- Hand latch that keeps a drone's folding arm straight when its rotor isn't lifting. Gloved hands, no tools, grit and spray.
- Datum: the upright axis of its screw, at the top of the post it turns on.
- Screw: 8 mm shoulder, 8 long; a spring washer 0.5 thick goes under its head.
- Post: 12 wide, reaching 11 inboard and 9 outboard. The hinge's flange lies 7 below the datum.
- Tab on the arm: 12 wide, top 0.4 below the datum, back face 15.2 outboard. That face is convex, to a radius of 15.2 about an upright axis 0.9 to the right of the datum, looking outboard. It must be drawn inboard by up to 0.4 mm and held against 500 N.
- Stop pin in the post: 2.5 mm, standing 2.5 proud, 6.5 outboard. The cam turns from 25° past centre, locked, to 125° the other way.
- Spring ball in the post: 3 mm, 7.5 inboard; it should click where the cam grips.
- Quantity: 1,800 a year.

The latch must pull the tab in and stay put under vibration, so the hook's inside is an eccentric. Its 0.9 mm throw on a 15.2 mm radius slopes at 3.4°, less than the friction angle of about 6°, and the load can't turn it back. Turning 25° takes up 0.9 × sin 25° = 0.4 mm.

It is milled from 6061-T6 and hard anodised, because the hook rubs on the tab in grit. The hook is 6 mm deep, 1 mm clear of the flange, and about 3.3 mm thick. With 500 N at mid-depth it bends at roughly 70 MPa over the tab's width.

The body is 7.3 mm thick, which leaves 0.7 mm under the screw's head for the spring washer. A 3 mm groove underneath runs over the stop pin and ends the travel both ways. Three dimples catch the ball through the gripping range. The lever reaches 32.5 mm from the axis and ends in a round grip.

The model, in CadQuery:

```python
"""Latch cam."""

import math
import cadquery as cq

CAM_T, CAM_HUB_R, CAM_R, CAM_BORE, CAM_SKIRT, CAM_SECTOR = 7.3, 11, 18.5, 8, 6, 52
CAM_GRIP_R, CAM_THROW, CAM_LEAD = 15.2, 0.9, 1.4  # an eccentric of 3.4 degrees: it locks itself, and 25 degrees of lever take up 0.4
LEVER_L, LEVER_W, LEVER_T, LATCH_TIGHT, LATCH_OPEN = 28, 6, 4.4, -25, 125
STOP_R = 6.5
STOP_PIN_D = 2.5
STOP_GROOVE = 3
DETENT_R = 7.5
DETENT_D = 2.2
DETENT_AT = (0, -12, -24)


def sin(a):
    return math.sin(math.radians(a))


def cos(a):
    return math.cos(math.radians(a))


def turned(x, y, a):
    return x * cos(a) - y * sin(a), x * sin(a) + y * cos(a)


def level(z):
    return cq.Workplane("XY", origin=(0, 0, z))


def countersink(d, x, y):
    """A 90 degree mouth of d at the start of a hole."""
    return cq.Workplane(obj=cq.Solid.makeCone(d / 2, 0, d / 2, cq.Vector(x, y, 0), cq.Vector(0, 0, 1)))


def cam_skirt():
    """The hook of the latch. Its inside is eccentric: turned clockwise, it draws the tab home and wedges on it."""

    def on_grip(a):
        x, y = turned(CAM_GRIP_R, 0, a)
        return x, y - CAM_THROW

    nose = turned(CAM_GRIP_R + CAM_LEAD, 0, -CAM_SECTOR)
    return (
        level(0)
        .moveTo(*turned(CAM_R, 0, -CAM_SECTOR))
        .threePointArc((CAM_R, 0), turned(CAM_R, 0, CAM_SECTOR))
        .lineTo(*on_grip(CAM_SECTOR))
        .threePointArc(on_grip(0), on_grip(-25))
        .tangentArcPoint(nose, relative=False)
        .close()
        .extrude(-CAM_SKIRT)
    )


def cam_plan(z):
    wing = turned(CAM_R, 0, CAM_SECTOR)
    return (
        level(z)
        .moveTo(wing[0], -wing[1])
        .threePointArc((CAM_R, 0), wing)
        .lineTo(*turned(CAM_HUB_R, 0, 106))
        .threePointArc((-CAM_HUB_R, 0), turned(CAM_HUB_R, 0, -106))
        .close()
    )


def cam_lever():
    z = CAM_T - LEVER_T
    arm = level(z).center(-LEVER_L / 2, 0).rect(LEVER_L, LEVER_W).extrude(LEVER_T)
    knob = level(z).center(-LEVER_L, 0).circle(4.5).extrude(LEVER_T)
    return (
        cam_plan(z)
        .extrude(LEVER_T)
        .union(arm)
        .union(knob)
        .edges("|Z")
        .filter(lambda e: abs(abs(e.Center().y) - LEVER_W / 2) < 0.01)
        .fillet(3.5)
    )


def stop_groove():
    """The headings, on the cam, of the groove's two ends."""
    play = math.degrees((STOP_GROOVE - STOP_PIN_D) / 2 / STOP_R)
    return play - LATCH_OPEN, -LATCH_TIGHT - play


def groove():
    start, end = stop_groove()
    middle = (start + end) / 2
    r = STOP_GROOVE / 2
    return (
        level(0)
        .moveTo(*turned(STOP_R + r, 0, start))
        .threePointArc(turned(STOP_R + r, 0, middle), turned(STOP_R + r, 0, end))
        .threePointArc(turned(STOP_R, r, end), turned(STOP_R - r, 0, end))
        .threePointArc(turned(STOP_R - r, 0, middle), turned(STOP_R - r, 0, start))
        .threePointArc(turned(STOP_R, -r, start), turned(STOP_R + r, 0, start))
        .close()
        .extrude(STOP_GROOVE)
    )


def detents():
    return [turned(DETENT_R, 0, 180 - a) for a in DETENT_AT]


def make_latch_cam():
    cam = (
        cam_plan(0)
        .extrude(CAM_T)
        .union(cam_lever())
        .union(cam_skirt())
        .cut(level(0).circle(CAM_BORE / 2).extrude(CAM_T))
        .cut(groove())
    )
    for x, y in detents():
        cam = cam.cut(countersink(DETENT_D, x, y))
    return cam


result = make_latch_cam()
```
